This is the second of three compound gears in a micro servo, free on a 1.4 mm steel shaft at about 1,080 rpm, with 27 mN m on it in a stall of seconds and a third of that for long spells. All teeth have a pressure angle of 25 degrees and an addendum of 0.95 module, and both mates turn on one pin 6.0 mm away: a 9-tooth pinion of module 0.25 (shift +0.3, thickened by 0.25 module, 0.06 mm backlash) drives it below z = 1.35, and it drives a 30-tooth wheel of module 0.3 (shift -0.25, thickened by 0.05 module, 0.03 mm backlash) between z = 1.4 and 2.9. Faces at z = -0.05 and 3.2 trap it, the lower one 4.4 mm across, and the housing's radius is 5.15 mm. It runs greased, in damp air; 100,000 a year.

On 6.0 mm centres the two mates leave 39 teeth for the wheel and 10 for the pinion. The forces are 27 / 4.875 = 5.5 N at the wheel and about three times that at the pinion, too much for plain nylon in damp air. So I mould it in PA6-GF30, with both sets of teeth and the bore in one mould half so that they run true.

The wheel is 1.1 mm wide, which keeps 0.3 mm from the gear that passes above it, and 10.08 mm across, which clears the housing by 0.11. The pinion carries on to z = 3.15 and leaves 0.05 mm of end play there.

The bore is 1.42 mm, with 0.53 mm of wall under the pinion's roots. The gate sits in a dimple 0.3 deep at 3 mm radius, outside the face that the gear runs on.

The model, in CadQuery:

```python
"""Gear 2."""

import cadquery as cq
from math import acos, cos, pi, radians, sin, tan

# module, pinion, wheel, shift, addendum, swell, backlash, undercut
MESH_2 = (0.25, 9, 39, 0.3, 0.95, -0.25, 0.06, 0)
MESH_3 = (0.3, 10, 30, 0.25, 0.95, 0.05, 0.03, 0)
PRESSURE_ANGLE, TIP_GAP = 25, 0.05
WHEEL_1_W = 0.7
WHEEL_2_W = 1.1
WHEEL_3_W = 1.5
WHEEL_GAP, END_PLAY, RUN_PLAY = 0.3, 0.05, 0.02
WELL_Z = 14
GEAR_1_Z = WELL_Z + WHEEL_GAP
GEAR_2_Z = GEAR_1_Z + WHEEL_1_W + WHEEL_GAP
GEAR_3_Z = GEAR_2_Z + WHEEL_2_W + WHEEL_GAP
OUTPUT_Z = GEAR_3_Z + WHEEL_3_W + WHEEL_GAP
BORE_LEAD_IN = 0.1
GATE_R, DIMPLE_D, DIMPLE_H = 3, 1.3, 0.3  # a dimple keeps each gate's pip under its face
POT_SHAFT_D = 1.4


def polar(radius, angle):
    return radius * cos(angle), radius * sin(angle)


def gear_outline(mesh, wheel, z=0):
    """The wheel or the pinion of a mesh: involute teeth with full round roots, one tooth on +x."""
    module, pinion_teeth, wheel_teeth, shift, addendum, swell, backlash, undercut = mesh
    if wheel:
        teeth, shift, undercut = wheel_teeth, -shift, 0
    else:
        teeth, swell = pinion_teeth, -swell
    alpha, step = radians(PRESSURE_ANGLE), 2 * pi / teeth
    base = module * teeth / 2 * cos(alpha)
    tip = module * (teeth / 2 + shift + addendum)
    root = tip - 2 * addendum * module - TIP_GAP - undercut
    thickness = pi / 2 + 2 * shift * tan(alpha) + swell - backlash / module / 2

    def roll(radius):
        return acos(min(base / radius, 1))

    def half(radius):
        return thickness / teeth + tan(alpha) - alpha - tan(roll(radius)) + roll(radius)

    # The flank's foot, where the root's round runs into it without a notch
    foot = max(base, root)
    for _ in range(12):
        gap = step / 2 - half(foot)
        foot = max(base, root * cos(roll(foot) + gap) / (cos(roll(foot)) - sin(gap)))

    # A wheel's flank is one arc through points of its involute and a pinion's two
    flank = [foot + (tip - foot) * part for part in ((0, 0.5, 1) if wheel else (0, 0.1, 0.3, 0.65, 1))]
    outline = cq.Workplane("XY", origin=(0, 0, z)).moveTo(*polar(foot, -half(foot)))
    for k in range(teeth):
        rising = [polar(r, k * step - half(r)) for r in flank]
        falling = [polar(r, k * step + half(r)) for r in reversed(flank)]
        points = [*rising, polar(tip, k * step), *falling, polar(root, (k + 0.5) * step), polar(foot, (k + 1) * step - half(foot))]
        for first in range(1, len(points) - 1, 2):
            outline = outline.threePointArc(points[first], points[first + 1])
    return outline.close()


def bore(diameter, length):
    """A through bore with a lead-in at its lower mouth."""
    r = diameter / 2
    return (
        cq.Workplane("XZ")
        .polyline([(0, 0), (r + BORE_LEAD_IN, 0), (r, BORE_LEAD_IN), (r, length), (0, length)])
        .close()
        .revolve(360, (0, 0), (0, 1))
    )


height = OUTPUT_Z - GEAR_2_Z - END_PLAY
wheel = gear_outline(MESH_2, True).extrude(WHEEL_2_W)
pinion = gear_outline(MESH_3, False, WHEEL_2_W).extrude(height - WHEEL_2_W)
dimple = cq.Workplane("XY").center(GATE_R, 0).circle(DIMPLE_D / 2).extrude(DIMPLE_H)

result = wheel.union(pinion).cut(bore(POT_SHAFT_D + RUN_PLAY, height)).cut(dimple)
```
